This is the axle on which one end of a levelling rod turns, in a robot arm; two per robot, 400 a year. Measured from the rod's outer face, it passes through the rod's eye (20 mm bore, 24 mm long), a 5 mm spacer, a 20 mm bore ball bearing 12 mm wide, another 5 mm spacer and a second such bearing. There, 58 mm from the start, an end plate with an M8 screw clamps the whole stack. The axle must not turn in the rod. Normal load is about 0.25 kN across the rod's middle, but a full-speed crash into an end stop brings about 15 kN. Afterwards the bearings are replaced, so the axle has to come out again from the rod's outer side.

The crash sets the strength. From the rod's middle to the middle of the nearer bearing is 12 + 5 + 6 = 23 mm, so 15 kN bends the pin with 345 N m. On a 20 mm round that is about 440 MPa, too much for plain mild steel but below the yield of 42CrMo4.

A 28 mm head, 4 mm thick, bears on the rod's outer face. The shank is 57.5 mm long, 0.5 mm short of the stack, so the end plate presses on the bearing ring and not on the pin. That clamping also keeps the pin fast in the rod.

The shank is turned, then ground to 20.01 mm for a light press in the bearings. Its M8 hole ends just before the most heavily bent section. Because of that press fit, the head has an M6 thread for a puller.

CAD program (build123d, mm):

```python
"""Pivot pin."""

import math
from types import SimpleNamespace as Sizes
from build123d import *

PITCH = {3: 0.5, 4: 0.7, 5: 0.8, 6: 1, 8: 1.25, 10: 1.5, 12: 1.75, 16: 2}
BALL = Sizes(bore=20, od=42, w=12, throat=36, tight=0.01, grip=0.012)  # 6004 2RS, k5 and N7
BEARING_AT = 8
SPACER_L = 5
ROD_AT = BEARING_AT + 2 * (BALL.w + SPACER_L)  # the rod's inner face, from the far end of the bearings' housing
ROD_EYE_L = 24
FLIP = Rot(180, 0, 0)


def up(z, x=0, y=0):
    return Pos(x, y, z)


def down(z, x=0, y=0):
    return Pos(x, y, z) * FLIP


HERE = [Location()]


def rounded(corners):
    """A polygon of corners (x, y, r), each rounded by its r."""
    points, edges, ends = [Vector(*c[:2]) for c in corners], [], []
    for k, p in enumerate(points):
        a, b = (points[k - 1] - p).normalized(), (points[(k + 1) % len(points)] - p).normalized()
        cut = (corners[k][2] if len(corners[k]) > 2 else 0) / math.tan(math.radians(a.get_angle(b)) / 2)
        ends.append((p + a * cut, -a, p + b * cut))
    for (start, way, end), after in zip(ends, ends[1:] + ends[:1]):
        edges += [Edge.make_tangent_arc(start, way, end)] if (end - start).length > 1e-6 else []
        edges += [Edge.make_line(end, after[0])] if (after[0] - end).length > 1e-6 else []
    face = Face(Wire(edges))
    return face if face.normal_at().Z > 0 else -face


def spun(profile):
    """A body of revolution about z, from corners (r, z) or (r, z, radius)."""
    return Solid.revolve(rounded(profile).moved(Rot(90, 0, 0)), 360, Axis.Z)


FEATURES = []


def feature(kind, name, places, cutter, mode=Mode.SUBTRACT, **sizes):
    places = [places] if isinstance(places, Location) else places
    FEATURES.append(Sizes(kind=kind, name=name, places=places, **sizes))
    add([cutter.moved(p) for p in places], mode=mode)


def turned(profile):
    feature("turned", "profile", HERE, spun(profile), Mode.ADD, profile=profile)


def point(d, depth):
    """The end of a drilled hole: a 140 degree point."""
    return [(d / 2, -depth), (0, -depth - d / 2 * math.tan(math.radians(20)))]


def tap(name, places, m, depth, pitch=None):
    pitch = pitch or PITCH[m]
    core = round(m - pitch + 0.01, 1)
    feature("tap", name, places, spun([(0, 0), (m / 2, 0), (m / 2, -depth), (core / 2, -depth), *point(core, depth + 2 * pitch)]), d=m, depth=depth, pitch=pitch, core=core)


eye = ROD_EYE_L

r, length = (BALL.bore + BALL.tight) / 2, ROD_AT - BEARING_AT - 0.5 + eye
with BuildPart() as pin:
    turned([(0, -4), (13, -4), (14, -3), (14, 0), (r, 0), (r, length - 1), (r - 1, length), (0, length)])
    tap("retainer screw", up(length), 8, 18)
    tap("puller thread", down(-4), 6, 8)

result = pin.part
```
